Four of these arms carry the motors of a small quadcopter, and 2,000 are needed a year by a shop that keeps no carbon-fibre sheet. Measured from the frame's centre along the arm, an M2 board screw passes through at 14.1 mm, a single M3 bolt at 21.6 mm clamps the arm between two flat plates that end about 25 mm out, and the motor's axis is at 100 mm; the motor is up to 28 mm across, has M2 screws on a 12 or 16 mm circle at 45 degrees to the arm, and needs a 6.5 mm opening under its shaft. Three identical arms meet it at the centre at 90 degrees, none may swing on its bolt, each must slide out alone, and the motor end sees 8 N of thrust and upward knocks of 25 N in hard landings.

The knock governs: 25 N on 78.4 mm gives 1,960 N mm at the bolt. I rout the arm from 5 mm phenolic laminate, good for about 100 MPa. The shank is 7 mm wide, but swells to a 9.5 mm eye at the bolt. Beside the 3.2 mm hole 6.3 mm remains, so the stress is 1,960 / (6.3 x 25/6) = 75 MPa.

To stop the swing, the root ends in an offset tongue about 5 mm square. Four of them nest as a pinwheel with 0.1 mm of play, yet each pulls straight out. A 0.3 mm chamfer on the underside leads the tongue in.

Four radial slots, 2.3 mm wide, take screws from 6 to 8 mm off the motor's axis and serve both screw circles. Rounded lobes leave 1.85 mm of laminate outside them. The tip runs 16.2 mm past the axis, beyond the motor's can, and has a triangular window. Inside corners suit a 1.5 mm cutter.

The part in CadQuery (millimetres):

```python
"""Arm. Underside at z = 0; the inside corners suit a 1.5 mm cutter."""

import math
import cadquery as cq

wheelbase = 200
arm_thick = 5
bolt_pattern = 30.5  # standard 30.5 x 30.5 M3 pattern, with an arm's bolt at each corner
mini_pattern = 20  # standard 20 x 20 M2 stack
m3_hole = 3.2
m2_hole = 2.2
lead_in = 0.3  # on the underside, where the screws enter and round the outline
motor_radius = wheelbase / 2
bolt_radius = bolt_pattern / math.sqrt(2)
mini_radius = mini_pattern / math.sqrt(2)
shank_width = 7
eye_width = 9.5  # round the bolt, where the moment is greatest: gives back most of the section that the hole takes
root_tongue = 5  # the four square tongues nest as a pinwheel: no arm can swing on its bolt, yet each comes out alone
root_taper_end = 13
root_play = 0.1  # between neighbouring tongues; the bolt holes let each arm float 0.1 more
root_corner = 1.3
shaft_hole = 6.5  # clears the motor's shaft and clip
motor_circles = (12, 16)  # standard M2 motor bases, 12 and 16 mm between opposite screws
slot_width = 2.3
lobe_radius = 3
waist_radius = 9
neck_radius = 7
neck_angle = 50
tip_angle = 38
tip_radius = 2.5
window_start = 8.6  # from the motor axis
window_length = 6.3
window_base = 9.8
window_corner = 0.8


def polar(radius, angle):
    return cq.Vector(radius * math.cos(math.radians(angle)), radius * math.sin(math.radians(angle)), 0)


def corner_at(body, point):
    x, y = point
    return body.edges(cq.selectors.NearestToPointSelector((x, y, arm_thick / 2))).val()


def lead_in_holes(body, x, d):
    """Through hole on the arm's axis, entered from below."""
    return body.faces("<Z").workplane(origin=(x, 0, 0)).cskHole(d, d + 2 * lead_in, 90)


def arm_blank():
    """The frame's centre at the origin, motor axis on +x, tongue on the -y side."""
    half = shank_width / 2
    lobe = polar(motor_circles[1] / 2, 45)
    inner, outer = cq.Vector(motor_radius - lobe.x, lobe.y, 0), cq.Vector(motor_radius + lobe.x, lobe.y, 0)
    waist = cq.Vector(motor_radius, lobe.y + math.sqrt((waist_radius + lobe_radius) ** 2 - lobe.x**2), 0)
    on_neck, on_flank = inner + polar(lobe_radius, 90 + neck_angle), outer + polar(lobe_radius, 90 - tip_angle)
    waist_in, waist_out = (c + (waist - c).normalized() * lobe_radius for c in (inner, outer))
    neck = (on_neck.x - (on_neck.y - half) / math.tan(math.radians(neck_angle)), half)
    tip = (on_flank.x + on_flank.y / math.tan(math.radians(tip_angle)), 0)
    taper = (root_taper_end, half)
    eye_in, eye_out = ((bolt_radius + way * math.sqrt((eye_width / 2) ** 2 - half**2), half) for way in (-1, 1))
    gap = root_play / 2
    step, side = root_tongue + gap, root_tongue - gap
    root = [(step, side), (step, -gap), (gap, -gap), (gap, -side), (step, -side)]

    tongue = cq.Workplane("XY").polyline([taper, *root, (root_taper_end, -half)]).close().extrude(arm_thick)
    blank = (
        cq.Workplane("XY")
        .moveTo(root_taper_end, 0)
        .lineTo(*taper)
        .lineTo(*eye_in)
        .threePointArc((bolt_radius, eye_width / 2), eye_out)
        .lineTo(*neck)
        .lineTo(on_neck.x, on_neck.y)
        .tangentArcPoint(waist_in, relative=False)
        .tangentArcPoint(waist_out, relative=False)
        .tangentArcPoint(on_flank, relative=False)
        .lineTo(*tip)
        .close()
        .extrude(arm_thick)
        .mirror("XZ", union=True)
        .union(tongue)
    )
    blank = blank.newObject([corner_at(blank, point) for point in root]).fillet(root_corner)
    for (x, y), radius in ((taper, neck_radius), (eye_in, neck_radius), (eye_out, neck_radius), (neck, neck_radius), (tip, tip_radius)):
        blank = blank.newObject([corner_at(blank, (x, v)) for v in {y, -y}]).fillet(radius)
    return blank


def motor_slots():
    return (
        cq.Workplane("XY", origin=(motor_radius, 0, 0))
        .polarArray(sum(motor_circles) / 4, 45, 360, 4)
        .slot2D((motor_circles[1] - motor_circles[0]) / 2 + slot_width, slot_width)
        .extrude(arm_thick)
    )


def tip_window():
    x = motor_radius + window_start
    return (
        cq.Workplane("XY")
        .polyline([(x, -window_base / 2), (x + window_length, 0), (x, window_base / 2)])
        .close()
        .extrude(arm_thick)
        .edges("|Z")
        .fillet(window_corner)
    )


arm = arm_blank().faces("<Z").edges().chamfer(lead_in)  # guides the tongue down between its neighbours
arm = arm.cut(motor_slots()).cut(tip_window())
arm = arm.faces("<Z").workplane(origin=(motor_radius, 0, 0)).hole(shaft_hole)
arm = lead_in_holes(arm, bolt_radius, m3_hole)
arm = lead_in_holes(arm, mini_radius, m2_hole)

result = arm
```
